We need the ring that joins a servo motor's brake housing to its stator. Zero is its front face; angles are seen from the rear.

In front, a spigot of 75.96 mm, 4.8 long, enters with a 73 x 1.5 O-ring in a groove 73.6 mm across. Four M4 screws on a 92 mm circle, first at 60°, reach 8.3 mm in. The stator stack, an octagon 88 mm across flats, bears at 16, on liquid gasket. Four M4 tie bolts on an 85 mm circle, first at 22.5°, reach 7.5 mm in from there. Two 3 x 10 spring pins, at 67.5° and 247.5° on that circle, stand half in each part. The winding's end, 78 mm across, reaches 9 mm forward of the stack, and a 59.3 mm rotor passes through.

M6 screw heads, 10 mm wide, must pass on the diagonals, 50 mm from the axis. It carries 6 N m and keeps out coolant. Build rate: 10,000 a year.

It is a short ring with threads on both faces, so a die casting in A380 gives the outline and lugs, and only bores, faces and holes are cut. It is painted.

The front bore is 76 mm, opening to 76.8 mm at the mouth so that the O-ring slides in uncut. At 6.4 mm it steps to 78.8 mm, which leaves the winding 0.4 mm round it and 0.6 mm ahead. The wall at the flats is then 3.9 mm.

The front screws lie outside the octagon's diagonal flats, so each gets a lug, 12 mm long. The thread is 9.4 mm deep over a flat-bottomed hole, which leaves 1.45 mm at the lug's back; a drill point would cut into that. On the diagonals the body reaches 44.1 mm, so an M6 head passes with 0.9 mm to spare.

The tie bolts sit in the octagon's corners, where the metal is. Even so, only 1.1 mm parts their threads from the winding's room. The pin holes are 2.98 mm, so the spring pins centre the stack without play.

The model, in CadQuery:

```python
"""Front bracket."""

from math import cos, radians
import cadquery as cq

STOCK, GATE_STOCK = 0.6, 0.8  # left for the tools; more on the face that carries the gate
PITCH = {2: 0.4, 2.5: 0.45, 3: 0.5, 4: 0.7}
MOUNT_R = 50
SCREW_R = 46
SCREW_ANGLE = 60
SPIGOT_D = 76
FRONT_BODY = 87.6
BODY_CORNER = 1.5
COVE_R = 8  # room for the mounting bolts and their key
BRACKET_AT = 46
STACK_AT = 62
BRACKET_L = STACK_AT - BRACKET_AT
LUG_L, BAND_L, BAND_H, BAND_W = 12, 5, 0.3, 33
SCREW_THREAD = 9.4  # over a flat floor, which keeps the back of each lug whole
ROOM_D, ROOM_L, ROOM_EDGE = 78.8, 9.6, 0.3  # bored round the coil formers
TIE_R = 42.5
TIE_ANGLE = 22.5
TIE_THREAD = 10
DOWEL_D, DOWEL_L, DOWEL_ANGLE, DOWEL_FIT = 3, 10, 67.5, 0.02  # spring pins: they centre the core without play, and earth it


def level(z):
    return cq.Workplane("XY", origin=(0, 0, z))


def half_section(*points):
    """A solid revolved about z, from (diameter, z) points."""
    return (
        cq.Workplane("XZ")
        .polyline([(d / 2, z) for d, z in points])
        .close()
        .revolve(360, (0, 0, 0), (0, 1, 0))
    )


def octagon(across, corner):
    return (
        cq.Sketch()
        .rect(across, across)
        .rect(across, across, angle=45, mode="i")
        .vertices()
        .fillet(corner)
        .reset()
    )


def drill_depth(size, thread):
    return thread + 1.5 * PITCH[size] + 0.1


def blind_hole(d, depth):
    """A drilled hole with its point, down from z = 0."""
    return half_section((0, 0), (d, 0), (d, -depth), (0, -depth - 0.3 * d)).val()


def pinwheel():
    """The octagon with a lug beside every second corner, and a cove behind each mounting hole."""
    bolt, flat = MOUNT_R * cos(radians(45)), FRONT_BODY / 2
    lug = bolt - COVE_R
    return (
        cq.Sketch()
        .rect(2 * flat, 2 * flat)
        .rect(2 * flat, 2 * flat, angle=45, mode="i")
        .push([(lug / 2, flat / 2), (-lug / 2, -flat / 2)])
        .rect(lug, flat)
        .reset()
        .push([(flat / 2, -lug / 2), (-flat / 2, lug / 2)])
        .rect(flat, lug)
        .reset()
        .clean()
        .parray(MOUNT_R, 45, 360, 4)
        .circle(COVE_R, mode="s")
        .reset()
        .clean()
        .vertices(">X or <X or >Y or <Y")
        .fillet(BODY_CORNER)
        .reset()
    )


DOWEL_DEPTH = DOWEL_L / 2 + 1


def front_bracket_casting():
    back = BRACKET_L + STOCK
    casting = level(-GATE_STOCK).placeSketch(pinwheel()).extrude(LUG_L + GATE_STOCK, taper=1.2)
    casting = casting.union(
        level(LUG_L).placeSketch(octagon(FRONT_BODY - 0.8, BODY_CORNER)).extrude(back - LUG_L, taper=1.5)
    )
    # Fill the diagonals, where pinwheel() leaves coves: only the brake housing in front needs those
    for height, length, width in ((BAND_H, BAND_L, BAND_W), (0, LUG_L, 24)):
        casting = casting.union(
            level(-GATE_STOCK)
            .polarArray(FRONT_BODY / 2 + height - 2.5, 45, 360, 4)
            .rect(5, width)
            .extrude(length + GATE_STOCK, taper=1.2)
        )
    return casting


# Both ends faced, and the bore for the spigot, with a 20 degree lead-in for the O-ring
turned = half_section(
    (0, -5),
    (130, -5),
    (130, 0),
    (SPIGOT_D + 0.8, 0),
    (SPIGOT_D, 1.1),
    (SPIGOT_D, BRACKET_L - ROOM_L),
    (ROOM_D, BRACKET_L - ROOM_L),
    (ROOM_D, BRACKET_L - ROOM_EDGE),
    (ROOM_D + 2 * ROOM_EDGE, BRACKET_L),
    (130, BRACKET_L),
    (130, 20),
    (0, 20),
)
tie_drill = blind_hole(4 - PITCH[4], drill_depth(4, TIE_THREAD))
dowel_hole = blind_hole(DOWEL_D - DOWEL_FIT, DOWEL_DEPTH)

bracket = (
    front_bracket_casting()
    .cut(turned)
    # Screws, from the front
    .copyWorkplane(level(0))
    .polarArray(SCREW_R, SCREW_ANGLE, 360, 4)
    .circle((4 - PITCH[4]) / 2)
    .cutBlind(drill_depth(4, SCREW_THREAD))
    .copyWorkplane(level(0))
    .polarArray(SCREW_R, SCREW_ANGLE, 360, 4)
    .circle(4 / 2)
    .cutBlind(SCREW_THREAD)
    # Ties and dowels, from the back
    .copyWorkplane(level(BRACKET_L))
    .polarArray(TIE_R, TIE_ANGLE, 360, 4)
    .cutEach(lambda loc: tie_drill.moved(loc), True)
    .copyWorkplane(level(BRACKET_L))
    .polarArray(TIE_R, TIE_ANGLE, 360, 4)
    .circle(4 / 2)
    .cutBlind(-TIE_THREAD)
    .copyWorkplane(level(BRACKET_L))
    .polarArray(TIE_R, DOWEL_ANGLE, 360, 2)
    .cutEach(lambda loc: dowel_hole.moved(loc), True)
)

result = bracket
```
